- Moving cross beam of a laser cutter; a 1 kg head runs along it. Two identical beams face each other, so lead fixings must work either way round.
- Datum: middle of the top face; x along, y toward the head.
- Top: a 1884 mm rail at y = 10 (32 M4 screws, 60 pitch); M6 stop pins at x = ±955; belt drive, two M6 at x = -980 ±24, y = -16; mirror shelf, three M5 near x = 985; drag chain, M4 at y = -26.
- Underside: an end plate at each end, M5 at x = ±972 and ±1000, y = -12 and 22. Bearings under the plates are 1970 mm apart.
- Head side: a switch on two M3 at x = -940.
- A 6 mm air hose runs along it, protected.
- Accelerates at 5 m/s² along y. Sag under 0.5 mm; light weight matters.
- 300 a year.

The beam needs low weight, stiffness both ways and threads on three faces. At 300 a year, some 600 m of profile, an extrusion die of its own pays, because it can put thickness only where screws bite.

The section is 70 x 50 mm in 6063-T6. Each wall is as thick as its largest screw: 6 mm on top for M6, 5 mm below for M5, 3 mm at the sides for M3. That is about 1000 mm², or 5.5 kg for the 2028 mm length.

Over 1970 mm, beam and rail together sag 0.3 mm, and the head adds 0.06 mm. Lying flat, the section bends about 0.1 mm sideways at 5 m/s².

The hollow takes the air hose, which leaves through a 12 mm hole in the top. That hole and the chain's threads are repeated on both sides of the middle, so one drilling jig serves both beams. Black anodising follows.

The part in FreeCAD (millimetres):

```python
"""Beam. The origin is the middle of its underside; the top face, the brief's datum, lies at z = 50."""

import FreeCAD as App
import Part
from FreeCAD import Vector

Y_TUBE_TOP = 788
SHIM_T = 2
REDUCER_SCREWS = (-24, 24)
REDUCER_T = {"X": 30, "Y": 20}
RAIL_PITCH = 60
BLOCK_H = 28
FIELD_X = 900
OVERTRAVEL = 5
STOP_PIN_D = 20
X_RAIL_HOLES = 32
END_Z = Y_TUBE_TOP + SHIM_T + BLOCK_H
END_T = 8
END_SCREWS = [(x, y) for x in (972, 1000) for y in (-12, 22)]
BEAM_W, BEAM_H, BEAM_X, BEAM_WALLS = 70, 50, 1014, (3, 5, 6)  # walls: side, bottom, top
BEAM_Z = END_Z + END_T
BEAM_TOP = BEAM_Z + BEAM_H
RAIL_Y = 10
CARRIAGE_L = 80
CARRIAGE_Z = BEAM_TOP + BLOCK_H
X_DRIVE = -980
X_REDUCER_Y = -31
SHELF_SCREWS = [(976, -22), (995, -22), (982, 26)]
SENSOR_SCREWS = (-5.5, 5.5)
HOME_GAP = 1
X_HOME = (-FIELD_X - CARRIAGE_L / 2, CARRIAGE_Z - HOME_GAP)
X_CHAIN_Y = -26
X_CHAIN_AT = 8
CHAIN_SCREWS = (7, 19)
HOSE_HOLE = 90
HOSE_WAY = 12
UP = Vector(0, 0, 1)
DOWN = Vector(0, 0, -1)
FRONT = Vector(0, -1, 0)
BOTH = (-1, 1)


def row(pitch, count):
    return [(k - (count - 1) / 2) * pitch for k in range(count)]


def rounded_bar(width, height, z, radius):
    """A bar along x, as long as the beam, with its four long edges rounded."""
    bar = Part.makeBox(2 * BEAM_X, width, height, Vector(-BEAM_X, -width / 2, z))
    long_edges = [e for e in bar.Edges if e.BoundBox.XLength > BEAM_X]
    return bar.makeFillet(radius, long_edges)


def holes(d, points, along, depth):
    return [Part.makeCylinder(d / 2, depth, Vector(*p), along) for p in points]


STOP_REACH = OVERTRAVEL + STOP_PIN_D / 2
SENSOR_DROP = 32  # the home switch's screws lie 6 further than this below its sensing face
X_STOPS = [s * (FIELD_X + CARRIAGE_L / 2 + STOP_REACH) for s in BOTH]

side, bottom, top = BEAM_WALLS
beam = rounded_bar(BEAM_W, BEAM_H, 0, 2)
beam = beam.cut(rounded_bar(BEAM_W - 2 * side, BEAM_H - bottom - top, bottom, 1))

cutters = holes(4, [(x, RAIL_Y, BEAM_H) for x in row(RAIL_PITCH, X_RAIL_HOLES)], DOWN, top)
cutters += holes(6, [(x, RAIL_Y, BEAM_H) for x in X_STOPS], DOWN, top)
cutters += holes(4, [(s * (X_CHAIN_AT + x), X_CHAIN_Y, BEAM_H) for s in BOTH for x in CHAIN_SCREWS], DOWN, top)  # the chain lies either way
cutters += holes(HOSE_WAY, [(s * HOSE_HOLE, X_CHAIN_Y, BEAM_H) for s in BOTH], DOWN, top)  # the air hose runs inside the beam
cutters += holes(6, [(X_DRIVE + x, X_REDUCER_Y + REDUCER_T["X"] / 2, BEAM_H) for x in REDUCER_SCREWS], DOWN, top)
cutters += holes(5, [(x, y, BEAM_H) for x, y in SHELF_SCREWS], DOWN, top)
cutters += holes(5, [(s * x, y, 0) for s in BOTH for x, y in END_SCREWS], UP, bottom)
cutters += holes(3, [(X_HOME[0] + x, BEAM_W / 2, X_HOME[1] - SENSOR_DROP - 6 - BEAM_Z) for x in SENSOR_SCREWS], FRONT, side)

result = beam.cut(cutters)
Part.show(result)
```
